Behind this cover lie the guides of a measuring machine, which are greased once a year, so it must come off and go back without adjustment. It fills a gap 745 mm wide between two fixed corner panels, from a skirt's top edge at 600 mm above the floor to a roof cap whose lower edge is at 2016 mm. Four M6 threaded faces lie 2 mm behind the outer surface, in pairs 440 mm apart about the middle: two at 640 mm on posts in the granite base, two at 1994.5 mm on a welded frame that is bolted down separately. The frame's top tube lies 30 to 60 mm behind the surface and ends at 2009.5 mm. It carries only its own weight and the push of a hand, and needs an earth connection. 40 a year.

Laser and press brake need no tooling of their own at this volume, so the panel is one 2 mm DC01 sheet, powder coated.

It is 739 mm wide and 1413 mm high, with 3 mm of seam at each side and under the cap. The face alone weighs 0.739 x 1.413 x 2 x 7.85 = 16.4 kg, which two people can lift off.

All four edges are folded inward to keep so large a face flat: 25 mm at the sides and the bottom, 55 mm at the top. The top lip reaches back over the frame's tube, 1.5 mm above it, and closes the gap there. It also has the hole for the earth stud, out of sight under the cap.

The lower screws have round 6.6 mm holes and set the panel's place. The upper ones have level slots 30 mm long, because frame and granite are positioned separately. They need room up and down too: threads on a welded frame, 1354.5 mm above the lower ones, can easily be 1 mm out, and a slot 6.6 mm high would leave an M6 screw only 0.3 mm each way, so that it might not enter. The slots are therefore 9 mm high, which gives 1.5 mm each way. A screw head 10.5 mm wide could then miss one edge of its slot by 0.75 mm, so a washer 18 mm wide and 1.6 mm thick lies under each upper head and laps both edges.

The model, in build123d:

```python
"""Right panel. The origin lies on the outer face, at the middle of the lower edge, 600 above the floor; y runs into the machine and z up."""

import math
from build123d import *

WIDTH, DEPTH, HEIGHT = 1140, 1015, 2134
BAY_X = 512
WAIST_Z = 600
PANEL_TOP = 2013
SHEET, BEND_R, LIP, TOP_LIP, SEAM = 2, 2, 25, 55, 3
CORNER_RETURN = 135
SERVICE_SLOT_L, SERVICE_SLOT_H = 30, 9  # the height allows for the welded frame
WASHER_T = 1.6  # washers M6, 18 wide, under the upper screws' heads
PANEL_H = PANEL_TOP - WAIST_Z
TUBE = 30
RIVET_HEAD_T = 1.5
CABINET_X = -565
CABINET_Y = 364
CABINET_Z = 38
CABINET_W = 560
CABINET_D = 663
HEADS = {
    "ISO4762": {3: (5.5, 3, 2.5), 4: (7, 4, 3), 5: (8.5, 5, 4), 6: (10, 6, 5), 8: (13, 8, 6), 10: (16, 10, 8), 12: (18, 12, 10), 16: (24, 16, 14)},
    "ISO7380": {3: (5.7, 1.65, 2), 4: (7.6, 2.2, 2.5), 5: (9.5, 2.75, 3), 6: (10.5, 3.3, 4)},
}
CAP, BUTTON = HEADS
CLEARANCE = {3: 3.4, 4: 4.5, 5: 5.5, 6: 6.6, 8: 9, 10: 11, 12: 13.5, 16: 17.5}
STUD_D = 6
STUD_INSET = 16
RIGHT, LEFT, BACK, FRONT, UP, DOWN = (1, 0, 0), (-1, 0, 0), (0, 1, 0), (0, -1, 0), (0, 0, 1), (0, 0, -1)
STANDING = (Align.CENTER, Align.CENTER, Align.MIN)
CUT = Mode.SUBTRACT


def facing(point, normal, along=None):
    """A place whose z axis is the normal; on an upright face its y axis points up."""
    along = along or (Vector(UP).cross(Vector(normal)) if normal[0] or normal[1] else RIGHT)
    return Location(Plane(point, x_dir=along, z_dir=normal))


def pair(apart, middle=0):
    return middle - apart / 2, middle + apart / 2


SCREW_PLACES = {}


class Screws:
    """Like screws at one joint. Each mouth lies on the tapped face, z toward the head, which bears grip above it in a counterbore sink deep."""

    def __init__(self, d, length, grip, mouths, sink=0, head=CAP):
        self.d, self.length, self.grip, self.mouths, self.sink, self.head = d, length, grip, mouths, sink, head
        self.sink_d = math.ceil(HEADS[head][d][0] + 1)
        places = SCREW_PLACES.setdefault((head, d, length), [])
        self.names = [f"{screw_name(head, d, length)}-{len(places) + k + 1}" for k in range(len(mouths))]
        places += [mouth * Pos(0, 0, grip) for mouth in mouths]


def screw_name(head, d, length):
    return f"{'Cap' if head == CAP else 'Button'} screw M{d}x{length}"


FRAME_TOP = PANEL_TOP - SHEET - RIVET_HEAD_T
RIGHT_PANEL_AT = Pos(WIDTH, DEPTH / 2, WAIST_Z) * Rot(0, 0, 90)


def behind_skin(left=(), right=(), rear=(), heights=()):
    """Places on the inner face of the left, right and rear covers, looking outward."""
    return [place for z in heights for place in (*(facing((SHEET, y, z), LEFT) for y in left), *(facing((WIDTH - SHEET, y, z), RIGHT) for y in right),
                                                 *(facing((x, DEPTH - SHEET, z), BACK) for x in rear))]


SERVICE_SPOTS = {"right": pair(440, DEPTH / 2), "rear": pair(520, WIDTH / 2)}
SERVICE_LOW_SCREWS = Screws(6, 12, SHEET, behind_skin(**SERVICE_SPOTS, heights=[640]), head=BUTTON)
SERVICE_TOP_SCREWS = Screws(6, 12, SHEET + WASHER_T, behind_skin(**SERVICE_SPOTS, heights=[FRAME_TOP - TUBE / 2]), head=BUTTON)
CABINET_AT = Pos(CABINET_X, CABINET_Y, CABINET_Z)
CABINET_BACK = CABINET_Y + CABINET_D
CABINET_SIDE_X = CABINET_X + CABINET_W
EARTH_STUDS = {"Cabinet side-1": facing((CABINET_SIDE_X, 400, 140), LEFT, DOWN), "Cabinet door-1": CABINET_AT * facing((0, 40, 120), RIGHT, DOWN),
               "Apron-1": facing((0, 420, 745), RIGHT, BACK), "Connector plate-1": facing((-390, CABINET_BACK + SHEET, 190), FRONT, DOWN),
               "Front skirt-1": facing((0, 640, 560), RIGHT, FRONT), "Rear skirt-1": facing((0, 730, 560), RIGHT, FRONT), "Roof-1": facing((110, 840, HEIGHT), DOWN),
               "Rear panel-1": facing((190, DEPTH - STUD_INSET, PANEL_TOP), DOWN), "Right panel-1": facing((WIDTH - STUD_INSET, 830, PANEL_TOP), DOWN, FRONT),
               **{host: facing((x, y, PANEL_TOP - SHEET), UP, inward) for host, x, y, inward in (  # in the top lips, under the roof
                   ("Tailstock wall-1", STUD_INSET, 640, RIGHT), ("Left panel-1", STUD_INSET, 780, RIGHT), ("Corner panel-1", WIDTH - STUD_INSET, 900, LEFT),
                   ("Front panel-1", WIDTH - STUD_INSET, 115, LEFT), ("Probe wall-1", BAY_X + STUD_INSET, 160, RIGHT))}}


def disc(d, zs, at=(Pos(),), mode=Mode.ADD):
    with Locations(*[place * Pos(0, 0, zs[0]) for place in at]):
        Cylinder(d / 2, zs[1] - zs[0], align=STANDING, mode=mode)


def seen_from(at, places):
    return [at.inverse() * place for place in places]


def clearance_holes(at, *groups):
    for screws in groups:
        mouths = seen_from(at, screws.mouths)
        disc(CLEARANCE[screws.d], (0, screws.grip), mouths, CUT)
        if screws.sink:
            disc(screws.sink_d, (screws.grip, screws.grip + screws.sink), mouths, CUT)


def slotted_holes(at, screws, length, height):
    """Slots along each mouth's x axis."""
    with BuildSketch(*map(Plane, seen_from(at, screws.mouths))) as slots:
        SlotOverall(length, height)
    extrude(slots.sketch, screws.grip, mode=CUT)


def stud_hole(at, host):
    disc(STUD_D, (0, SHEET), seen_from(at, [EARTH_STUDS[host]]), CUT)


def turn_at(a, b, c):
    """The angle, in radians, by which a line turns left at b."""
    u, v = Vector(b) - Vector(a), Vector(c) - Vector(b)
    return math.atan2(u.cross(v).Z, u.dot(v))


def left_of(a, b):
    return Vector(UP).cross(Vector(b) - Vector(a)).normalized()


def folded(points, zs, plane=Plane.XY, thickness=SHEET):
    """Sheet that follows the points, with the metal to their left and an inside radius of one thickness at each corner."""
    face = [Vector(p) for p in points]
    normals = [left_of(a, b) for a, b in zip(face, face[1:])]
    back = [p + (m + n) * (thickness / (1 + m.dot(n))) for p, m, n in zip(face, normals[:1] + normals, normals + normals[-1:])]
    with BuildSketch(plane.offset(zs[0])) as section:
        Polygon(*face, *back[::-1], align=None)
        for k in range(1, len(face) - 1):
            outer, inner = (face[k], back[k]) if turn_at(*face[k - 1:k + 2]) > 0 else (back[k], face[k])
            fillet(section.vertices().sort_by_distance(inner)[0], thickness)
            fillet(section.vertices().sort_by_distance(outer)[0], 2 * thickness)
    extrude(section.sketch, zs[1] - zs[0], dir=plane.z_dir)


def flange(a, b, outward, toward, width, mitres=(0, 0), grown=0):
    """A square flange on the edge a to b of a sheet's outer face. Outward leads off the edge, toward along the flange; mitres draw its tip in."""
    a, b, outward, toward, bend = Vector(a), Vector(b), Vector(outward), Vector(toward), BEND_R + SHEET
    along, length = (b - a).normalized(), (b - a).length
    with BuildSketch(Plane(a + toward * bend, x_dir=outward, z_dir=toward.cross(outward))) as knee:
        Circle(bend)
        Circle(BEND_R, mode=CUT)
        Rectangle(bend, bend, align=Align.MIN, mode=Mode.INTERSECT)
    extrude(knee.sketch, length, dir=along)
    with BuildSketch(Plane(a + outward * BEND_R, x_dir=along, z_dir=along.cross(toward))) as leg:
        Polygon((-grown, bend), (length + grown, bend), (length + grown - mitres[1], width), (mitres[0] - grown, width), align=None)
    extrude(leg.sketch, SHEET, dir=outward)


def wall(points, height, sides, top=LIP, bottom=LIP):
    """An upright folded panel; the sides listed have lips turned inward at the top and the bottom, mitred where two such sides meet."""
    bend = BEND_R + SHEET
    folded(points, (bend, height - bend))
    turns = [0, *(math.tan(turn_at(*points[k - 1:k + 2]) / 2) for k in range(1, len(points) - 1)), 0]
    for k in sides:
        a, b = Vector(points[k]), Vector(points[k + 1])
        along = (b - a).normalized()
        start, end = a + along * (bend * abs(turns[k]) + 1), b - along * (bend * abs(turns[k + 1]) + 1)
        for z, outward, width in ((height - bend, UP, top), (bend, DOWN, bottom)):
            mitres = [max(turns[corner], 0) * (width - bend) * (side in sides) for corner, side in ((k, k - 1), (k + 1, k + 1))]
            flange(start + Vector(0, 0, z), end + Vector(0, 0, z), outward, left_of(a, b), width, mitres)


name = "Right panel-1"
at = RIGHT_PANEL_AT
side = DEPTH

left, right = pair(side - 2 * (CORNER_RETURN + SEAM))
with BuildPart() as panel:
    wall([(left, LIP), (left, 0), (right, 0), (right, LIP)], PANEL_H, [1], TOP_LIP)
    clearance_holes(at, SERVICE_LOW_SCREWS)
    slotted_holes(at, SERVICE_TOP_SCREWS, SERVICE_SLOT_L, SERVICE_SLOT_H)
    stud_hole(at, name)

result = panel.part
```
